Design the rear wall and roof of a side compartment on a battery-driven warehouse machine. The compartment holds electrical gear.

Datum: x runs rearward from the compartment's front plane, z up from the steel deck.

- An inner side wall of 2 mm sheet has its corners at (498, 0), (498, 404), (453, 441) and (0, 377). The shell follows that edge.
- From this wall to the door's inner face is 193 mm. The door must not rub.
- The deck has two M6 threads at x = 480, 60 mm each side of the shell's middle.
- Two hinge lugs sit on the rear wall, 300 mm apart in height. The door weighs about 5 kg, with its centre 250 mm from the hinge.
- Dry, dusty indoor air; a smooth outside.
- 400 a year, for left and right.

The rear wall, the slanted shoulder and the roof follow one another along the inner wall's edge, so a single strip can make all three. I cut it from 2 mm DC01 and fold it, which leaves no seams on the outside.

The strip is 192 mm wide. Against the inner wall that leaves 1 mm to the door. Its long edge is welded to the inner wall, which holds the folded shape.

At the bottom a 30 mm foot turns inward under the compartment. It has two 6.6 mm holes, 18 mm from the rear face, so the M6 screws go in from inside and are hidden when the door is shut.

The door's weight pulls at the hinges with 49 N x 250 / 300 = 41 N, which needs no stiffener. The strip is symmetrical across its width, so the same part serves left and right. It is powder coated after welding.

The part in CadQuery (millimetres):

```python
"""Housing shell. Here x is the brief's x less 378, z is the brief's z plus 268, and y = 0 is the shell's middle."""

import math
import cadquery as cq

CLEAR = {3: 3.4, 4: 4.5, 5: 5.5, 6: 6.6, 8: 9, 10: 11, 12: 13.5}  # holes that screws pass
SHEET = 2  # covers


def grid(xs, ys):
    return [(x, y) for x in xs for y in ys]


DECK = 268
SEAM, SEAM_Z, SLOPE, SEAM_GAP = -380, 645, 8, 2
COVER_HALF = 347
TROUGH_HALF = 150
HOUSING_FRONT = SEAM + SEAM_GAP
RIDGE_X, HOUSING_REAR, SHOULDER_Z, FOOT = 75, 120, 672, 30
HOUSING_W = COVER_HALF - TROUGH_HALF - 2 * SHEET - 1  # between the inner wall and the door
HOUSING_SCREWS = grid((HOUSING_FRONT + 18, HOUSING_REAR - 18), (-60, 60))


def top_z(x):
    """Height of the sloping roof's outer face at x."""
    return SEAM_Z + (x - SEAM) * math.tan(math.radians(SLOPE))


def inner_side(t, points):
    """Corners of the other side of a sheet of thickness t that lies to the left of the points."""
    spots = [cq.Vector(*p) for p in points]
    ways = [(b - a).normalized() for a, b in zip(spots, spots[1:])]
    far = []
    for here, before, after in zip(spots, ways[:1] + ways, ways + ways[-1:]):
        across = here + cq.Vector(0, 0, 1).cross(before + after) * (t / (1 + before.dot(after)))
        far.append((across.x, across.y))
    return far


def bends(corners):
    """Picks the edges across the sheet at the given (x, z) corners."""
    return lambda e: any((e.Center() - cq.Vector(x, 0, z)).Length < 0.01 for x, z in corners)


outer = [
    (HOUSING_REAR - FOOT, DECK),
    (HOUSING_REAR, DECK),
    (HOUSING_REAR, SHOULDER_Z),
    (RIDGE_X, top_z(RIDGE_X)),
    (HOUSING_FRONT, top_z(HOUSING_FRONT)),
]
inner = inner_side(SHEET, outer)

shell = cq.Workplane("XZ").polyline(outer + inner[::-1]).close().extrude(HOUSING_W / 2, both=True)

# Inner bend radius: the sheet's thickness
shell = shell.edges("|Y").filter(bends(outer[1:-1])).fillet(2 * SHEET)
shell = shell.edges("|Y").filter(bends(inner[1:-1])).fillet(SHEET)

screw_holes = (
    cq.Workplane("XY", origin=(0, 0, DECK))
    .pushPoints(HOUSING_SCREWS[2:])
    .circle(CLEAR[6] / 2)
    .extrude(SHEET)
)

result = shell.cut(screw_holes)
```
